A welding wire drive rides on a robot's elbow and may be live, so it stands on four insulating pillars. Your part joins drive to pillars.

Datum: the top of the left front pillar; x right, y back, z up. The pillars have M6 threads at x = 0 and 144, y = 0 and 30. The drive needs an upright face at y = −26. On it (x, z):
- drive frame, M6: (16, 31.5), (100, 31.5), (58, 144.5)
- motor behind the face, M6: (46, 177.5), (108, 153.5)
- motor shaft, 10 mm thick: (58, 61.5)
- power terminal behind the face, M6: (184, 24.5)

Everything together weighs 3.8 kg, centred about 113 mm up and close to the face. The arm shakes it with up to 2 g. The wire's path should move less than 1 mm. Dusty cell. 300 a year.

An upright face and a flat foot make an angle, so one sheet with one bend is enough: DC01, 3.04 mm, laser cut, folded and painted.

Shaking gives 3.8 kg × 19.6 = 75 N at 113 mm, or 8.4 N m at the bend. The upright's own 1.3 kg adds 25 N at 107 mm, or 2.7 N m, which makes 11.1 N m. Over the full width of 248 mm the section modulus is 382 mm³, so the stress is 29 MPa. The upright bends about 0.4 mm at the drive's centre, and the foot's flex ahead of the pillars adds as much again. That is inside the limit, and no ribs are needed.

The width spans from left of the frame to right of the power terminal. The upright is 213 mm high and covers the motor's upper screw. The foot reaches 70 mm back, under the motor, and takes in both rows of pillars.

All screw holes are 6.6 mm. The shaft gets a 20 mm opening, 5 mm clear all round. Every hole is cut flat before bending, and the outer corners are rounded by 3 mm.

The model, in build123d:

```python
"""Feeder plate. The origin lies on the robot's elbow axis: the top of the left front pillar is at (6, 12, 217.53), and the axes point as in the brief."""

import math
from typing import NamedTuple
from build123d import *

PITCH = {3: 0.5, 4: 0.7, 5: 0.8, 6: 1, 8: 1.25, 10: 1.5, 12: 1.75, 16: 2}
CLEAR = {3: 3.4, 4: 4.5, 5: 5.5, 6: 6.6, 8: 9, 10: 11, 12: 13.5, 16: 18}
SINK = {3: 6.2, 4: 8, 5: 9.5, 6: 11, 8: 14, 10: 17.5, 12: 20}  # counterbores for cap screws
SHEET = 3.04
THICK = 9.53
GEAR_MODULE = 2
FEEDER_PAD_Z = 192
FEEDER_FROM, FEEDER_TO, FEEDER_TOP, FEEDER_Y, FEEDER_FOOT = -32, 216, 431, -14, 70
INSULATOR = (20, 16)
INSULATORS = [(x, y) for x in (6, 150) for y in (12, 42)]
WIRE_Z = 312
FEED_MIDDLE = 64
FEED_ROLL_TEETH = 18
FEED_GEAR_DROP = 15
FEED_AXLE = 14
FEEDER_MOUNTS = [(22, 249), (106, 249), (FEED_MIDDLE, 362)]
FEED_MOTOR_SCREWS, POWER_BLOCK_SCREW = [(52, 395), (114, 371)], (190, 242)


def facing(way, x=0, y=0, z=0):
    """The face at that point which looks along way. Its own x is the piece's x, or y where it looks along x."""
    normal = [0, 0, 0]
    normal["XYZ".index(way[1])] = int(way[0] + "1")
    return Plane((x, y, z), x_dir=(0, 1, 0) if way[1] == "X" else (1, 0, 0), z_dir=normal)


def corners(across, along, x=0, y=0):
    return [(x + sx * across / 2, y + sy * along / 2) for sx, sy in ((1, 1), (-1, 1), (-1, -1), (1, -1))]


class Holes(NamedTuple):
    """Holes in a face. kind: drill, flat (flat bottom), ream or tap; depth is that of the full size."""
    face: Plane
    spots: list
    d: float
    depth: float
    kind: str = "drill"
    sink: tuple = ()  # a counterbore's diameter and depth
    over: float = 0  # metal that stands above the face
    fine: float = 0  # the pitch of a fine thread
    cone: float = 0  # a countersink's diameter

    @property
    def pitch(self):
        return self.fine or PITCH.get(self.d, 0)

    @property
    def drill(self):
        return {"tap": round(self.d - self.pitch + 0.01, 1), "ream": self.d - 0.2}.get(self.kind, self.d)

    @property
    def drill_depth(self):
        return self.depth + {"tap": 2 * self.pitch, "ream": 1}.get(self.kind, 0)

    def places(self, lift=0):
        return [Location(self.face) * Pos(x, y, lift) for x, y in self.spots]

    def seats(self):
        """Where the heads of screws in these holes bear."""
        return self.places(-self.sink[1] if self.sink else 0)

    def cutters(self):
        tip = 0 if self.kind == "flat" else 0.3 * self.drill
        steps = [(self.sink[0] / 2, self.over), (self.sink[0] / 2, -self.sink[1]), (self.d / 2, -self.sink[1])] if self.sink else [(self.d / 2, self.over)]
        if self.cone:
            steps = [(self.cone / 2 + self.over, self.over), (self.d / 2, (self.d - self.cone) / 2)]
        steps += [(self.d / 2, -self.depth)] + [(self.drill / 2, -self.depth), (self.drill / 2, -self.drill_depth)] * (self.drill != self.d)
        tool = spun([(0, self.over), *steps, (0, -self.drill_depth - tip)])
        return [tool.moved(at) for at in self.places()]


class Pocket(NamedTuple):
    """A milled bore (size: its diameter) or a pocket with round corners (size: length, width, radius), from over above the face to depth below it."""
    face: Plane
    size: object
    depth: float
    over: float = 0
    lead: float = 0
    spots: tuple = ((0, 0),)

    def cutters(self):
        if isinstance(self.size, tuple):
            length, width, r = self.size
            lobes = [(x, y, r, 0) for x, y in dict.fromkeys((x + 0.0, y + 0.0) for x, y in corners(length - 2 * r, width - 2 * r))]
            tool = Solid.extrude(outline(lobes, z=-self.depth), (0, 0, self.depth + self.over))
        else:
            r = self.size / 2
            mouth = [(r, -self.lead), (r + self.lead, 0)] + [(r + self.lead, self.over)] * bool(self.over) if self.lead else [(r, self.over)]
            tool = spun([(0, -self.depth), (r, -self.depth), *mouth, (0, self.over)])
        return [tool.moved(Location(self.face) * Pos(x, y)) for x, y in self.spots]


def cleared(face, spots, m, depth, sunk=0, over=0):
    return Holes(face, spots, CLEAR[m], depth, sink=(SINK[m], sunk) if sunk else (), over=over)


def machine(*features):
    """Cuts these features from the part that is being built."""
    for feature in features:
        add(feature.cutters(), mode=Mode.SUBTRACT, clean=False)


def spun(profile):
    """A round body about z from its half section (radius, z)."""
    return Solid.revolve(Face(Wire.make_polygon([(r, 0, z) for r, z in profile])), 360, Axis.Z)


def outline(lobes, inset=0, z=0):
    """A face bounded by round lobes (x, y, radius, join), anticlockwise. join: 0 for a straight tangent to the next lobe, or the radius of a hollow arc."""
    links = []
    for (x, y, r, join), (x2, y2, r2, _) in zip(lobes, lobes[1:] + lobes[:1]):
        a, b, r, r2 = Vector(x, y, z), Vector(x2, y2, z), r - inset, r2 - inset
        span, way = (b - a).length, (b - a).normalized()
        if join:
            big = join + inset
            out = way.rotate(Axis.Z, -math.degrees(math.acos(((r + big) ** 2 + span**2 - (r2 + big) ** 2) / (2 * (r + big) * span))))
            centre = a + out * (r + big)
            p, q = a + out * r, b + (centre - b).normalized() * r2
            links.append((p, q, Edge.make_three_point_arc(p, centre + ((p + q) / 2 - centre).normalized() * big, q)))
        else:
            out = way.rotate(Axis.Z, -math.degrees(math.acos((r - r2) / span)))
            links.append((a + out * r, b + out * r2, Edge.make_line(a + out * r, b + out * r2)))
    rounds = [Edge.make_tangent_arc(before[1], before[2].tangent_at(1), after[0]) for before, after in zip(links, links[1:] + links[:1])]
    return Face(Wire([edge for link, arc in zip(links, rounds) for edge in (link[2], arc)]))


class Strip(NamedTuple):
    """A bent strip: the corners of its middle line in that plane, its width across the plane, and its inside bend radius."""
    on: Plane
    points: list
    width: float
    thickness: float
    radius: float


def fold(strip, corner=0):
    """Adds the strip to the part that is being built; corner rounds its four corners."""
    with BuildPart() as bent:
        with BuildSketch(strip.on):
            with BuildLine():
                FilletPolyline(*strip.points, radius=strip.radius + strip.thickness / 2)
            trace(line_width=strip.thickness)
        extrude(amount=strip.width / 2, both=True)
        if corner:
            ends = [strip.on.from_local_coords((*point, side * strip.width / 2)) for point in (strip.points[0], strip.points[-1]) for side in (1, -1)]
            fillet([bent.edges().sort_by_distance(end)[0] for end in ends], corner)
    add(bent.part)


def top(thickness):
    return Plane.XY.offset(thickness)


def bent(strip, corner, *features):
    with BuildPart() as piece:
        fold(strip, corner)
        machine(*features)
    return piece.part


FEEDER_SOLE = FEEDER_PAD_Z + THICK + INSULATOR[1]
FEEDER_FACE = facing("-Y", y=FEEDER_Y)
FEED_GEAR_AT = (FEED_MIDDLE, WIRE_Z - FEED_ROLL_TEETH * GEAR_MODULE / 2 - FEED_GEAR_DROP)
FEEDER_STRIP = Strip(facing("+X", (FEEDER_FROM + FEEDER_TO) / 2), [(FEEDER_Y + FEEDER_FOOT, FEEDER_SOLE + SHEET / 2), (FEEDER_Y + SHEET / 2, FEEDER_SOLE + SHEET / 2), (FEEDER_Y + SHEET / 2, FEEDER_TOP)], FEEDER_TO - FEEDER_FROM, SHEET, 4)
FEEDER_FOOT_HOLES = cleared(top(FEEDER_SOLE + SHEET), INSULATORS, 6, SHEET + 1)
FEEDER_BACK_HOLES = cleared(FEEDER_FACE, [*FEED_MOTOR_SCREWS, POWER_BLOCK_SCREW], 6, SHEET + 1)

result = bent(FEEDER_STRIP, 3, FEEDER_FOOT_HOLES, cleared(FEEDER_FACE, FEEDER_MOUNTS, 6, SHEET + 1), FEEDER_BACK_HOLES, Pocket(FEEDER_FACE, FEED_AXLE + 6, SHEET + 1, spots=(FEED_GEAR_AT,)))
```
